This part is the bottom of a benchtop engraver. It carries everything, closes the front below the deck, and holds blank tags at the right.

Datum: x from the deck's middle, y rearward from the housing's step, z upward from 1.9 below the floor's top, in mm.

- X axis: M5 screws from below at x −191.1 and 196.1, y 112 and 146.
- End panels, outer faces at x −198 and 203, reaching from y −157 to 160: M4 from below at x −187 and 192, y −135, −40 and 75.
- Deck underside: z 60.2, front edge at y −160. A rear panel, outer face at y 162, closes the back above z 32.5.
- Clamp screws with 8.5 mm heads, at x −25 and 5, y −80, must be reachable from below.
- Home switch at x −166, z 17, is set from behind. Its bracket takes M3 at x −171 and −161, y 116.
- Cable clip: M4 thread at x 25, y 136.5.
- Blanks: 45 × 250 mm, right of the right panel.
- Machine mass 9 kg, on four feet. One a year.

One folded sheet can be floor, front and tray at once, so I cut it by laser from 2 mm 5052-H32 and bend three walls. A single piece needs no die of its own, and this alloy takes an inside radius of 2 mm. The neighbours are laid out for 1.9 mm, which isn't stocked in this alloy; 2 mm is. The extra 0.1 mm lies on the outside, with the underside at z −0.1, because the neighbours touch the inner faces: the X axis's end plates stand on the floor at z 1.9 and against the rear wall at y 160.1, and the deck's front rail lies against the front wall at y −157.1.

The floor runs on to x 259.1, which leaves a tray 54 mm wide beside the right panel. The tray's walls are 32 mm high. The front wall rises to z 60.2 under the deck and drops to 32 mm at the tray. The left side has no wall, because the end panel closes it.

The two right-hand corners are relieved where bends meet. The tray's side wall is bent first, then rear and front.

Two 10 mm holes let the clamp's screw heads through. A 16 × 10 mm window in the rear wall gives access to the home switch. The clip's hole is 5.4 mm, for a pressed-in M4 nut, as 2 mm of sheet holds under three turns of thread.

The part in FreeCAD (millimetres):

```python
"""Base. Floor, front wall, and the low walls of the side tray."""

import math
import FreeCAD as App
import Part
from FreeCAD import Vector

RIGHT = Vector(1, 0, 0)
FRONT = Vector(0, -1, 0)
BACK = Vector(0, 1, 0)
UP = Vector(0, 0, 1)
SIDES = (-1, 1)
CLEAR = {2: 2.4, 2.5: 2.9, 3: 3.4, 4: 4.5, 5: 5.5}
CLINCH = {3: (4.2, 6.3, 1.5), 4: (5.4, 7.9, 2)}  # self-clinching nuts: shank, body, height
SHEET = 2
FLOOR_Z = -0.1  # the floor's underside; its top is at 1.9, where the end plates stand
FOLD = 2 * SHEET  # outside radius of a bend
WALL_Z = FLOOR_Z + FOLD  # where the walls rise from their bends
RELIEF = 2
DECK_Z = 65
DECK_T = 4.76
UNDER_Z = DECK_Z - DECK_T
REAR_Y = 162.1
FRONT_Y = -159.1
INNER_Y = REAR_Y - SHEET
FRAME_X, FRAME_HALF = 2.5, 200.5  # the end panels' middle; the right one stands proud of the deck
INNER_HALF = 198.6  # from there to the end panels' inner faces
LEFT_X = FRAME_X - FRAME_HALF
TRAY_X, TRAY_Z, TRAY_FROM = 259.1, 32, 200.5
WALL_END = TRAY_X - SHEET - 0.3
FLANGE_X = FRAME_HALF - 11
PANEL_SCREW_Y = (-135, -40, 75)
ACCESS_D = 10  # the clamp's screws come out through the floor; VISE_X and VISE_Y are its middle
CARRIAGE_X, X_RANGE = 100, (-180, 30)
SHAFT_Y = 114
SHAFT_Z = (50, 122)
CHEEK_T = 10
CHEEK_X = INNER_HALF - CHEEK_T / 2
CHEEK_FOOT_Y = (112, 146)
BUSH_W = 42
BUSH_L = 36
BUSH_AXIS = 15
BUSH_X = (-80, 35)
PLATE_X = (BUSH_X[0] - BUSH_L / 2, BUSH_X[1] + BUSH_L / 2)
PLATE_Y = SHAFT_Y + BUSH_AXIS
PLATE_Z = (SHAFT_Z[0] - BUSH_W / 2, SHAFT_Z[1] + BUSH_W / 2)
X_STOPS = (CARRIAGE_X + X_RANGE[0] + PLATE_X[0], CARRIAGE_X + X_RANGE[1] + PLATE_X[1])
SWITCH_PRESSED = 11.75  # midway between 12.03, where it trips, and 11.47, where it is crushed
X_SWITCH = (X_STOPS[0] + 12, PLATE_Y + 1, PLATE_Z[0] - SWITCH_PRESSED)
SWITCH_WINDOW = (16, 10)
CLIP_D = 7
CLIP_REACH = 8
CLIP_SCREW = CLIP_D / 2 + CLIP_REACH
FLOOR_CLIP = (25, 148)
VISE_X = -10
VISE_Y = -80
SUPPORT_SCREWS = 30


def plain(d, depth, along, places):
    return [Part.makeCylinder(d / 2, depth, Vector(*at), along) for at in places]


def box(x, y, z):
    """A box over three spans."""
    return Part.makeBox(x[1] - x[0], y[1] - y[0], z[1] - z[0], Vector(x[0], y[0], z[0]))


def span(middle, size):
    return middle - size / 2, middle + size / 2


def flange(middle, out, up, length, t=SHEET):
    """A square bend of inside radius t. It starts at middle, on the sheet's outer face."""
    along = out.cross(up)
    centre = middle + up * (2 * t) - along * (length / 2)

    def arc(r):
        return [centre + out * (r * math.sin(a)) - up * (r * math.cos(a)) for a in (0, math.pi / 4, math.pi / 2)]

    outer, inner = arc(2 * t), arc(t)
    section = Part.Wire([
        Part.Arc(*outer).toShape(),
        Part.LineSegment(outer[2], inner[2]).toShape(),
        Part.Arc(inner[2], inner[1], inner[0]).toShape(),
        Part.LineSegment(inner[0], outer[0]).toShape(),
    ])
    return Part.Face(section).extrude(along * length)


BASE_CHEEK_HOLES = plain(CLEAR[5], SHEET, UP, [(FRAME_X + s * CHEEK_X, y, FLOOR_Z) for s in SIDES for y in CHEEK_FOOT_Y])
BASE_PANEL_HOLES = plain(CLEAR[4], SHEET, UP, [(FRAME_X + s * FLANGE_X, y, FLOOR_Z) for s in SIDES for y in PANEL_SCREW_Y])
BASE_ACCESS_HOLES = plain(ACCESS_D, SHEET, UP, [(VISE_X + s * SUPPORT_SCREWS / 2, VISE_Y, FLOOR_Z) for s in SIDES])
BRACKET_SCREWS = [(X_SWITCH[0] + s * 5, X_SWITCH[1] - 14) for s in SIDES]
BASE_BRACKET_HOLES = plain(CLEAR[3], SHEET, UP, [(*at, FLOOR_Z) for at in BRACKET_SCREWS])
BASE_CLIP_HOLE = plain(CLINCH[4][0], SHEET, UP, [(FLOOR_CLIP[0], FLOOR_CLIP[1] - CLIP_SCREW, FLOOR_Z)])
BASE_HOLES = BASE_CHEEK_HOLES + BASE_PANEL_HOLES + BASE_ACCESS_HOLES + BASE_BRACKET_HOLES + BASE_CLIP_HOLE
FLOOR_X, FLOOR_Y = (LEFT_X, TRAY_X - FOLD), (FRONT_Y + FOLD, REAR_Y - FOLD)
FRONT_WALL = [(LEFT_X, WALL_Z), (WALL_END, WALL_Z), (WALL_END, TRAY_Z), (TRAY_FROM, TRAY_Z), (TRAY_FROM, UNDER_Z), (LEFT_X, UNDER_Z)]
BASE_WINDOW = box(span(X_SWITCH[0], SWITCH_WINDOW[0]), (INNER_Y, REAR_Y), span(X_SWITCH[2], SWITCH_WINDOW[1]))
BASE_WINDOW = BASE_WINDOW.makeFillet(2, [e for e in BASE_WINDOW.Edges if e.BoundBox.YLength > SHEET / 2])

(x0, x1), (y0, y1) = FLOOR_X, FLOOR_Y
floor_z = (FLOOR_Z, FLOOR_Z + SHEET)
floor = box(FLOOR_X, FLOOR_Y, floor_z)
floor = floor.cut([box(span(x1, 2 * RELIEF), span(y, 2 * RELIEF), floor_z) for y in FLOOR_Y])

bends = [
    flange(Vector((x0 + x1 - RELIEF) / 2, y, FLOOR_Z), out, UP, x1 - RELIEF - x0)
    for y, out in ((y0, FRONT), (y1, BACK))
]
bends.append(flange(Vector(x1, (y0 + y1) / 2, FLOOR_Z), RIGHT, UP, y1 - y0 - 2 * RELIEF))

front_outline = Part.makePolygon([Vector(x, FRONT_Y, z) for x, z in FRONT_WALL + FRONT_WALL[:1]])
front_wall = Part.Face(front_outline).extrude(BACK * SHEET)
rear_wall = box((LEFT_X, WALL_END), (INNER_Y, REAR_Y), (WALL_Z, TRAY_Z))
side_wall = box((TRAY_X - SHEET, TRAY_X), (FRONT_Y, REAR_Y), (WALL_Z, TRAY_Z))

base = floor.multiFuse(bends + [front_wall, rear_wall, side_wall]).removeSplitter()
base = base.cut([BASE_WINDOW] + BASE_HOLES)

result = base
Part.show(result)
```
